Returning water, 12.5 l/min, enters a chiller's tank through its neck and must all pass a filter bag. If the bag clogs, the water must still reach the tank without spilling.

z 0 is the neck's rim, on its axis. The neck is HDPE, bore 98, outside 106. Water arrives from one side, centred on z −31.5. The bag is 60 across and 190 long, hangs from a ring of 68, and lifts out by hand. Above, a fixed filler spout of 97 ends at z 7.5, and the housing round it starts at z 19; tank and spout may stand 5 off from each other in any direction. A foam ring, fitted over a 90 mm spigot, closes the gap to the neck below the water's entry. 1,500 a year.

Cup, strainer seat and overflow in one piece call for a moulding, and HDPE lets it be welded to the neck.

The upper cup has a bore of 107 and ends at z 14. The spout then has 5 of room at the side, below and above, as asked. Under it the body narrows to 97.6, drops into the neck and rests on its rim.

The floor is at z −50. Its hole of 61 leaves a ledge of 3.5 for the bag's ring. Water enters through a hole of 25 in the wall, at about 0.4 m/s. A skirt of 90 below the floor carries the foam.

Opposite the inlet stands a weir, 36 high, with an opening to the tank behind it. The full flow goes over its edge, about 73 long, some 13 deep, and so stays about 15 under the cup's rim.

Walls are about 2.5 and tapered; the weir thins to 1.6 at its edge, and the skirt is 1.6 at its root and 1.3 at its tip. Only the side inlet needs a slide.

The model, in OpenSCAD:

```openscad
// Funnel.

$fn = 180;

WALL = 2.5;
DRAFT = 0.75;
CAP_SEAT = 983.5;
CAP_THREAD = 92;
SPOUT_D = CAP_THREAD + 2 * WALL;
TANK_PLAY = 5;
NECK_D = 106;
NECK_TOP = 962;
FUNNEL_FOOT = 909.5;
SKIRT_D = 90;
SKIRT_H = 8;
ARM_Z = [908, 953];

FUNNEL_INLET = 25;
FUNNEL_INLET_Z = (ARM_Z[0] + ARM_Z[1]) / 2 - NECK_TOP;
FUNNEL_RIM = CAP_SEAT - WALL - TANK_PLAY - NECK_TOP;
FUNNEL_LEDGE = FUNNEL_FOOT + WALL - NECK_TOP;
FUNNEL_R = CAP_THREAD / 2;
CUP_R = SPOUT_D / 2 + TANK_PLAY;
FUNNEL_BORE = [
    [CUP_R + 1.5, FUNNEL_RIM],
    [CUP_R + 0.15, FUNNEL_RIM - 2],
    [CUP_R, WALL],
    [FUNNEL_R, WALL - 0.5],
    [FUNNEL_R - 1, FUNNEL_LEDGE]
];
BAG_Y = -9.5;
BAG_D = 60;
WEIR_Y = 27.5;
WEIR_H = 36;
OVERFLOW_R = 43;

eps = 0.01;

// All that lies between a line of [radius, z] and the axis
module round_body(line) {
    rotate_extrude()
        polygon(concat([[0, line[0][1]]], line, [[0, line[len(line) - 1][1]]]));
}

module shell() {
    difference() {
        round_body([
            [CUP_R + WALL - 0.2, FUNNEL_RIM],
            [CUP_R + WALL, 0],
            [FUNNEL_R + 2.8, 0],
            [FUNNEL_R + 1.9, FUNNEL_LEDGE - WALL]
        ]);
        round_body(concat([[CUP_R + 1.5, FUNNEL_RIM + eps]], FUNNEL_BORE));
    }
}

// When the bag clogs, the water goes over a weir and down into the tank, well under the rim
module weir() {
    top = WALL / 2 - WEIR_H * tan(DRAFT);
    intersection() {
        translate([0, WEIR_Y, FUNNEL_LEDGE])
            rotate([90, 0, 90])
                linear_extrude(NECK_D, center = true)
                    polygon([
                        [-WALL / 2, -eps], [WALL / 2, -eps],
                        [WALL / 2, 0], [top, WEIR_H],
                        [-top, WEIR_H], [-WALL / 2, 0]
                    ]);
        translate([0, 0, FUNNEL_LEDGE - 1])
            cylinder(r = FUNNEL_R + 1, h = WEIR_H + 2);
    }
}

module floor_openings() {
    translate([0, 0, FUNNEL_LEDGE - WALL - eps])
        linear_extrude(WALL + 2 * eps) {
            intersection() {
                circle(OVERFLOW_R);
                translate([-NECK_D / 2, WEIR_Y + WALL / 2])
                    square(NECK_D);
            }
            translate([0, BAG_Y])
                circle(BAG_D / 2 + 0.5);
        }
}

// carries the seal
module skirt() {
    foot = FUNNEL_FOOT - NECK_TOP;
    r = SKIRT_D / 2;
    rotate_extrude()
        polygon([
            [r, foot + eps], [r, foot],
            [r - 0.1, foot - SKIRT_H], [r - 1.4, foot - SKIRT_H],
            [r - 1.6, foot], [r - 1.6, foot + eps]
        ]);
}

// the return flows in here
module inlet() {
    depth = NECK_D / 4;
    translate([0, -NECK_D / 2, FUNNEL_INLET_Z])
        rotate([-90, 0, 0])
            cylinder(r1 = FUNNEL_INLET / 2, r2 = FUNNEL_INLET / 2 - depth * tan(2), h = depth);
}

difference() {
    union() {
        shell();
        weir();
        skirt();
    }
    floor_openings();
    inlet();
}
```
